- The visible face of the door of a hotel robot's cabin.
- Datum: robot's centre at floor level; y rear, z up.
- Opening in the cabin: x ±157, z 375 to 853, corners 12 mm. The leaf leaves it forward and sideways, close past the jamb.
- Its face continues the cabin's, which on the centre line is at y −223 at z 377, −186 at z 642 and −184 at z 851.
- A camera window dips into the top edge: 104 mm wide at z 844, 122 at z 871.
- Inside, it is screwed to a flat frame at y −162, with holes at x ±110, z 440, 590 and 745.
- It holds a light band 22 mm high at z 640 with 10 mm LED strips behind, and in its middle an oval window, 84 × 42 mm and 3 thick, over a code scanner 50 × 22 mm.
- Quantity: 2,000 a year.

A curved face with bosses, light grooves and a window seat is one moulding or many glued pieces, so it is moulded ABS, 3 mm thick. It is drawn straight forward.

The edge keeps a gap of 2 mm to the opening and to the camera window. Six bosses run back to y −162, so the flat frame sets the position of the curved skin.

The light band needs two depths: 2 mm for the diffuser, and a channel 12 mm high and 5 mm deep for the LEDs. Cut into a 3 mm wall, the channel would break through, so the wall is thickened inward until 3 mm stands behind each depth. The LED channel stops at x ±147, 8 mm short of the edge: carried on to the end, its backing would thicken the edge that passes the jamb.

The oval seat has 0.3 mm of play round the window, and a hole of 54 × 26 mm behind it passes the scanner. Two 6 mm holes take the LED leads.

CAD program (CadQuery, mm):

```python
"""Door skin."""

import math
import cadquery as cq

WALL = 3
DRAFT = 1  # degrees
FAR = 400  # beyond the robot's side
BOSS_D = 7.5
BOSS_PILOT = 2.7
CABIN_ROWS = [
    (346, 229, 229, 229, 2.0, 2.0),
    (420, 213, 214, 212, 2.5, 2.4),
    (494, 196, 199, 195, 3.6, 3.4),
    (568, 185, 190, 184, 5.6, 5.0),
    (642, 181, 186, 180, 7.5, 6.4),
    (716, 183, 185, 180, 8.0, 6.6),
    (790, 188, 184, 182, 8.0, 6.5),
    (864, 195, 184, 184, 8.0, 6.3),
    (938, 202, 184, 186, 8.0, 6.0),
]
CROWN = 0.1  # share of an ellipse in each section, which keeps the sides from going flat
DOOR_X, DOOR_Z0, DOOR_Z1, DOOR_CORNER, DOOR_GAP = 157, 375, 853, 12, 2
LIGHT_Z, LIGHT_H, LIGHT_T = 640, 22, 2  # the waist light
LED_W = 10
LED_DEPTH = 5
DOOR_LED_X = 147  # their groove ends here, so that the door's edge stays thin and clears the jamb
EYE_W = 84
EYE_H = 42
EYE_Y = -184
VISOR = [(-52, 844), (52, 844), (61, 871), (-61, 871)]
CARRIER_Y = -162
DOOR_BOSSES = [(x, z) for x in (-110, 110) for z in (440, 590, 745)]


def tan(degrees):
    return math.tan(math.radians(degrees))


def polar(r, degrees):
    return cq.Vector(r * math.cos(math.radians(degrees)), r * math.sin(math.radians(degrees)), 0)


def field(sizes, more=0):
    """A rounded rectangle (half width, bottom, top, corner), larger by more all round, drawn out to the front."""
    half, low, high, corner = sizes
    return (
        cq.Workplane("XZ", origin=(0, -100, (low + high) / 2))
        .rect(2 * (half + more), high - low + 2 * more)
        .extrude(FAR - 100)
        .edges("|Y")
        .fillet(max(corner + more, 1))
    )


def eye(more, y, length):
    return (
        cq.Workplane("XZ", origin=(0, y, LIGHT_Z))
        .ellipse(EYE_W / 2 + more, EYE_H / 2 + more)
        .extrude(length)
    )


def boss(x, z):
    """A screw boss from its tip back into a wall."""
    at, way = cq.Vector(x, CARRIER_Y, z), cq.Vector(0, -1, 0)
    post = cq.Solid.makeCone(BOSS_D / 2, BOSS_D / 2 + 60 * tan(DRAFT / 2), 60, at, way)
    pilot = cq.Solid.makeCylinder(BOSS_PILOT / 2, 60, at, way)
    return cq.Workplane(obj=post).cut(pilot)


def row_at(z):
    low, high = next((a, b) for a, b in zip(CABIN_ROWS, CABIN_ROWS[1:]) if z <= b[0] or b is CABIN_ROWS[-1])
    return tuple(u + (v - u) * (z - low[0]) / (high[0] - low[0]) for u, v in zip(low, high))


def skin_point(row, angle, inset=0):
    """The point of a section in that direction from its middle, moved in by inset."""
    z, half, front, rear, n_front, n_rear = row

    def at(degrees):
        way = polar(1, degrees)
        reach, n = (rear, n_rear) if way.y > 0 else (front, n_front)
        u, v = abs(way.x / half), abs(way.y / reach)
        return way * ((1 - CROWN) * (u ** n + v ** n) ** (-1 / n) + CROWN / math.hypot(u, v)) + cq.Vector(0, 0, z)

    along = (at(angle + 0.1) - at(angle - 0.1)).normalized()
    return at(angle) + cq.Vector(-along.y, along.x, 0) * inset


def skin_ring(row, inset):
    count = 56
    points = [skin_point(row, 90 + 360 * k / count, inset) for k in range(count)]
    edge = cq.Edge.makeSpline(points, periodic=True, parameters=[float(k) for k in range(count + 1)])
    return cq.Wire.assembleEdges([edge])


def skin(inset=0):
    """The cabin's outer body, round at its foot and nearly square above, smaller by inset."""
    return cq.Solid.makeLoft([skin_ring(row, inset) for row in CABIN_ROWS])


def waist_band(outer, inner, height, half):
    """A band round the front of the waist, between two depths under the skin, out to half on each side."""
    row = (LIGHT_Z - height / 2, *row_at(LIGHT_Z)[1:])
    band = cq.Solid.extrudeLinear(skin_ring(row, outer), [skin_ring(row, inner)], cq.Vector(0, 0, height))
    front = cq.Workplane("XZ", origin=(0, -100, LIGHT_Z)).rect(2 * half, 2 * height).extrude(FAR - 100)
    return cq.Workplane(obj=band).intersect(front)


DOOR_FIELD = (DOOR_X, DOOR_Z0, DOOR_Z1, DOOR_CORNER)
DOOR_LEADS = (-55, 55)  # holes for the light's leads

visor = (
    cq.Workplane("XZ", origin=(0, -100, 0))
    .polyline(VISOR)
    .close()
    .offset2D(DOOR_GAP, "intersection")
    .extrude(FAR - 100)
)
door = cq.Workplane(obj=skin()).intersect(field(DOOR_FIELD, -DOOR_GAP).cut(visor)).cut(skin(WALL))

# the light's backing
door = door.union(waist_band(WALL / 2, LIGHT_T + WALL, LIGHT_H + 2 * WALL, DOOR_X - DOOR_GAP))
door = door.union(waist_band(WALL + 1, LED_DEPTH + WALL, LED_W + 2 + 2 * WALL, DOOR_LED_X + WALL))

boss_limit = skin(WALL / 2)
for x, z in DOOR_BOSSES:
    door = door.union(boss(x, z).intersect(boss_limit))

door = door.union(eye(WALL, EYE_Y + WALL, WALL + 0.5))

# the light's grooves
door = door.cut(waist_band(-6, LIGHT_T, LIGHT_H, DOOR_X))
door = door.cut(waist_band(-4, LED_DEPTH, LED_W + 2, DOOR_LED_X))

door = door.cut(eye(0.3, EYE_Y, FAR + EYE_Y))
door = door.cut(field((27, LIGHT_Z - 13, LIGHT_Z + 13, 3)))
door = door.cut(
    cq.Workplane("XZ", origin=(0, -150, LIGHT_Z))
    .pushPoints([(x, 0) for x in DOOR_LEADS])
    .circle(6 / 2)
    .extrude(60)
)

result = door
```
